This cover closes the front of a contactor so that a 12 mm finger reaches nothing live, while a screwdriver reaches ten screws with 5.5 mm heads and captive plates 7.1 x 6.2. From the middle of the back (z out), the screws stand at x = 0, ±8.6, ±17.2 and y = ±16.5 (±17.4 at x = 17.2), on pads whose tops are at z = 43 and which end 3.8 inward of the screws; the plates rise to z = 48.6, and wires up to 4 high enter from above and below. The housing's rim is at z = 55.8 between fins 46 apart, with barbs at y = ±4.5 on both sides catching at z = 47.1; a carrier with its front at z = 51.8 has a stub 1.8 x 4.8 that moves from x = 9.1 to 6 and must be seen, a marker tag has pegs at x = -16.3 and -7.7, and a suppressor must reach blades at x = 19.4, y = ±10.4.

The cover is a 1.2 mm plate with everything else moulded behind it. Unfilled, flame-rated PA6 suits the two side tabs, which bend 0.6 mm over the barbs: 1.5 x 1 x 0.6 / 8.8² = 1.2% strain on the left. On the right, the collars of the ports at y = ±5 are fused with the first 3.9 mm of the tab and leave 4.9 mm to bend: 1.5 x 1 x 0.6 / 4.9² = 3.7%. Dry PA6 bears only about 4%, and that once, so the covers must be conditioned before they are snapped on.

Each screw well narrows from 5.9 to about 5.75 mm. The head and a 5.5 mm blade pass; the clamp plate does not, so the screw stays in. Behind each well, an inner wall ends 0.1 mm above the terminal pad, holds it down and stops the wire. The outer wall ends 4 mm above the pad and is flared as a wire entry.

Ribs end 0.1 mm in front of the carrier, so they guide it and carry the partitions between poles across it. A 9.8 x 6 mm window shows the stub at both ends of travel. Collars surround the suppressor ports. Six further sockets for add-ons are blind, 4.1 mm deep. One tag socket is round and the other a slot, which tolerates a small pitch error.

CAD program (CadQuery, mm):

```python
"""Front cover."""

from math import radians, tan

import cadquery as cq

WIDTH = 45
DEPTH = 57
COVER_Y = 22.8
FIN_Y = 25.7
COVER_T = 1.2
SIDE, RIM_Z = WIDTH / 2, DEPTH - COVER_T
WALL = 1.5
RIB = 1.2
PLAY, SLACK, DRAFT = 0.2, 0.1, 0.6
BOTH = (1, -1)
TAG_X = -12
TAG_W = 16.4
NOTCH_W, NOTCH_H, NOTCH_DEPTH = 3.6, 6, 0.4  # to prise the tag off
PEG_D = 2
PEG_PITCH = 8.6
PEG_L = 2.6
COVER_TAB_W = 16.6
TAB_T, TAB_L, TAB_BAR = 1, 10.4, 1.6
BARB_W = 3
BARB_L = 1.8
COVER_BARB_Y = 4.5
RECESS_X = SIDE - TAB_T - PLAY / 2
LINING_X = RECESS_X - TAB_T
PITCH, ROW, COIL_ROW, WELL_D = 8.6, 16.5, 17.4, 5.9
BAYS = [PITCH * i for i in range(-2, 3)]
POLES, COIL_X, BAY = BAYS[:4], BAYS[4], PITCH - RIB
TERMINALS = [(x, s * (COIL_ROW if x == COIL_X else ROW)) for s in BOTH for x in BAYS]
DECK_Z = 41.4
WELL_Z = 49.3
LINING_Y = 11.7
ENTRY_H = 4  # takes an M3 fork lug, or a 2.5 mm2 wire in its insulation on each side of the screw
STRAP_T = 1.6
STRAP_Z = DECK_Z + STRAP_T
CLAMP_L = 6.2
TIP_Z = 48.2
CARRIER_Y = 4.8
CARRIER_H = 7.2
GUIDE_FRONT = TIP_Z + (CARRIER_H + PLAY) / 2
SOCKET_Z, SOCKET_WALL = 52.9, 0.7
WINDOW = (7.3, 0, 9.8, 6)
ADD_ON_PORTS = [(-2 * PITCH, 7.5, 3.3, 3.6), (0, 7.3, 3.8, 3), (PITCH, 7.5, 3.3, 3.6),
                (-PITCH, -8.3, 2.7, 3.6), (-1.2, -7.9, 3.4, 2.5), (PITCH, -8.3, 2.7, 3.6)]
SUPPRESSOR_PORTS = [port for s in BOTH for port in ((19, s * 11.3, 2.1, 2.8), (19.5, s * 5, 3.7, 1.6))]
RAMP_ANGLE = 20


def span(middle, size):
    return middle - size / 2, middle + size / 2


def block(x, y, z, angle=DRAFT):
    """A wall or rib over the spans x and y, which narrows from its root z[0] to z[1]."""
    return (
        cq.Workplane("XY", origin=(sum(x) / 2, sum(y) / 2, z[0]))
        .rect(abs(x[1] - x[0]), abs(y[1] - y[0]))
        .extrude(z[1] - z[0], taper=angle)
    )


def pocket(x, y, z, angle=DRAFT):
    """A pocket over the spans x and y, which widens from its floor z[0] to z[1]."""
    flare = 2 * abs(z[1] - z[0]) * tan(radians(angle))
    mouth_x = span(sum(x) / 2, abs(x[1] - x[0]) + flare)
    mouth_y = span(sum(y) / 2, abs(y[1] - y[0]) + flare)
    return block(mouth_x, mouth_y, (z[1], z[0]), angle)


def latch_tab(side, y, width, root, way, eyes):
    """A springy tab, flush with a side face, with an eye for each barb of the housing."""
    x = (side * (SIDE - TAB_T), side * SIDE)
    tip, catch = root + way * TAB_L, root + way * (TAB_L - TAB_BAR)
    tab = (
        cq.Workplane("XZ", origin=(0, y, 0))
        .polyline([(x[0], root), (x[1], root), (x[1], tip), (x[0] + side * 0.15, tip)])
        .close()
        .extrude(width / 2, both=True)
    )
    for eye in eyes:
        tab = tab.cut(pocket(x, span(eye, BARB_W + 2 * PLAY), (catch, catch - way * (BARB_L + PLAY)), 0))
    return tab


well, rib = BAY - PLAY, 0.9
cover = block(span(0, WIDTH), (-COVER_Y, COVER_Y), (RIM_Z, DEPTH), 0)

# Two walls at each well: one holds the terminal down and stops the wire, one ends in the flared wire entry
for x, y in TERMINALS:
    s, room, entry = y / abs(y), CLAMP_L / 2 + PLAY, STRAP_Z + ENTRY_H
    inner, outer = (y - s * room, y - s * (room + RIB)), (y + s * room, y + s * (room + WALL))
    cover = (
        cover.union(block(span(x, well), span(y, 2 * room + WALL), (RIM_Z, WELL_Z)))
        .union(block(span(x, well), inner, (RIM_Z, STRAP_Z + SLACK)))
        .union(block(span(x, well), outer, (RIM_Z, entry)))
        .cut(pocket(span(x, well), (outer[1], s * FIN_Y), (entry + 2, entry), RAMP_ANGLE))
    )
cover = cover.cut(
    pocket((-SIDE, PLAY - LINING_X), span(0, 2 * LINING_Y + PLAY), (RIM_Z, STRAP_Z))  # keeps clear of the lining inside the housing's left wall
)

# Ladder of ribs that guides the carrier and carries the partitions on over it, and collars behind the openings
for s in BOTH:
    cover = cover.union(
        block(span(0, 2 * LINING_X - 4 * PLAY), span(s * (WINDOW[3] + rib) / 2, rib), (RIM_Z, GUIDE_FRONT))
    )
for x in POLES:
    cover = cover.union(block(span(x + PITCH / 2, rib), (-CARRIER_Y, CARRIER_Y), (RIM_Z, GUIDE_FRONT)))
cover = cover.union(
    block(span(WINDOW[0], WINDOW[2] + 2 * rib), span(0, WINDOW[3] + rib), (RIM_Z, GUIDE_FRONT))
)
for x, y, w, h in SUPPRESSOR_PORTS:
    cover = cover.union(block(span(x, w + 1.5), span(y, h + 1.5), (RIM_Z, GUIDE_FRONT)))

# Blind sockets shut the add-on ports off from the arc chambers
for x, y, w, h in ADD_ON_PORTS:
    cover = cover.union(
        block(span(x, w + 2 * SOCKET_WALL), span(y, h + 2 * SOCKET_WALL), (RIM_Z, GUIDE_FRONT))
    ).cut(block(span(x, w), span(y, h), (DEPTH, SOCKET_Z)))
for side in BOTH:
    cover = cover.union(latch_tab(side, 0, COVER_TAB_W, RIM_Z, -1, [COVER_BARB_Y, -COVER_BARB_Y]))

# The wells pass the screw heads and a 5.5 mm blade; the clamp plates keep the screws captive
front = cq.Workplane("XY", origin=(0, 0, DEPTH))
cover = cover.cut(front.pushPoints(TERMINALS).circle(WELL_D / 2).extrude(WELL_Z - DEPTH, taper=DRAFT))
for x, y, w, h in [WINDOW, *SUPPRESSOR_PORTS]:
    cover = cover.cut(block(span(x, w), span(y, h), (DEPTH, GUIDE_FRONT)))

# Notch beside the marker tag
cover = cover.cut(
    pocket(span(TAG_X + TAG_W / 2, NOTCH_W), span(0, NOTCH_H), (DEPTH - NOTCH_DEPTH, DEPTH))
)
pegs = [(TAG_X - PEG_PITCH / 2, 0), (TAG_X + PEG_PITCH / 2, 0)]
cover = (
    cover.union(front.pushPoints(pegs).circle(PEG_D / 2 + 0.9).extrude(-PEG_L))
    .cut(front.pushPoints(pegs[:1]).circle(PEG_D / 2).extrude(-PEG_L))
    .cut(front.pushPoints(pegs[1:]).slot2D(PEG_D + 2 * PLAY, PEG_D).extrude(-PEG_L))
)

result = cover
```
